A side brush of the sweeper swings 10° inward when it meets a kerb. Your part links its swinging tube to the return spring and limits the swing both ways.

Origin: the tube's axis; x outward, y rearward. The steel tube is 44.45 mm across. Ahead of it stands a steel channel, 41.3 mm wide, from y = −22 to −67. A fixed 19.05 mm pin stands at x = −56, y = 0 when the brush is out. The spring's screw has an M6 thread and belongs at x = −72, y = −40; the spring pulls forward with 220 to 263 N. Frame parts limit you at x = −105, and behind y = 16 at x = −85.

At the inner stop the machine's whole 1,100 N thrust can act on the brush, 309 mm ahead of the axis. Wet and gritty. 200 a year, half of them for the other side.

At the stop the pin sees 1,100 × 309 / 56 = 6,100 N. One flat plate can take this, hold the spring and grip the tube, so it is laser cut from 6.35 mm mild steel. Turned over, it serves the other side.

A round throat fits the tube with 0.3 mm of play on the diameter. It opens forward into two legs beside the channel, so the plate can be welded to both and stiffens their joint.

The slot is 28.9 mm long. Less the pin, that leaves 9.9 mm, which is 10° at 56 mm radius with 0.1 mm of play. It is 20.6 mm wide, so the pin touches only at the ends. There the load presses on 6.35 × 19.05 mm, about 50 MPa.

The spring's thread is tapped in the plate, 72 mm to the side, where 220 N gives 15.8 N m of return torque.

The part in CadQuery (millimetres):

```python
"""Swing lever. The ends of its slot meet the stop pin."""

import math
import cadquery as cq


def sin(a):
    return math.sin(math.radians(a))


def cos(a):
    return math.cos(math.radians(a))


CHANNEL = (41.275, 44.45, 3.4)
THICK = 6.35

SWING = 10
SWING_TUBE = (44.45, 30.2, 170)
STOP_PIN = 19.05
STOP_ARM = 56
SPRING_AT = (-72, -40)


def swing_plate(wing):
    """Welded round the tube and to both flanges of the channel; x runs outward from the tube's axis, y rearward."""
    front = -SWING_TUBE[0] / 2 - CHANNEL[1]
    points = [(34, 34, 32), (34, front, 6), (-34, front, 6), *wing]
    plate = cq.Workplane("XY").polyline([p[:2] for p in points]).close().extrude(THICK)
    for x, y, radius in points:
        plate = plate.edges(cq.selectors.NearestToPointSelector((x, y, THICK / 2))).fillet(radius)
    throat = (
        cq.Workplane("XY")
        .circle(SWING_TUBE[0] / 2 + 0.15)
        .extrude(THICK)
        .moveTo(0, -50)
        .rect(CHANNEL[0] + 0.3, 100)
        .extrude(THICK)
    )
    return plate.cut(throat)


slot = (
    cq.Workplane("XY")
    .center(STOP_ARM * cos(SWING / 2) * cos(180 + SWING / 2), STOP_ARM * cos(SWING / 2) * sin(180 + SWING / 2))
    .slot2D(2 * STOP_ARM * sin(SWING / 2) + STOP_PIN + 0.1, STOP_PIN + 1.5, 90 + SWING / 2)
    .extrude(THICK)
)
x, y = SPRING_AT
spring_hole = cq.Workplane("XY").center(x, y).circle(6 / 2).extrude(THICK)

result = (
    swing_plate([(x + 16, y - 10, 6), (x - 10, y - 10, 10), (x - 10, 22, 16), (-20, 34, 30)])
    .cut(spring_hole)
    .cut(slot)
)
```
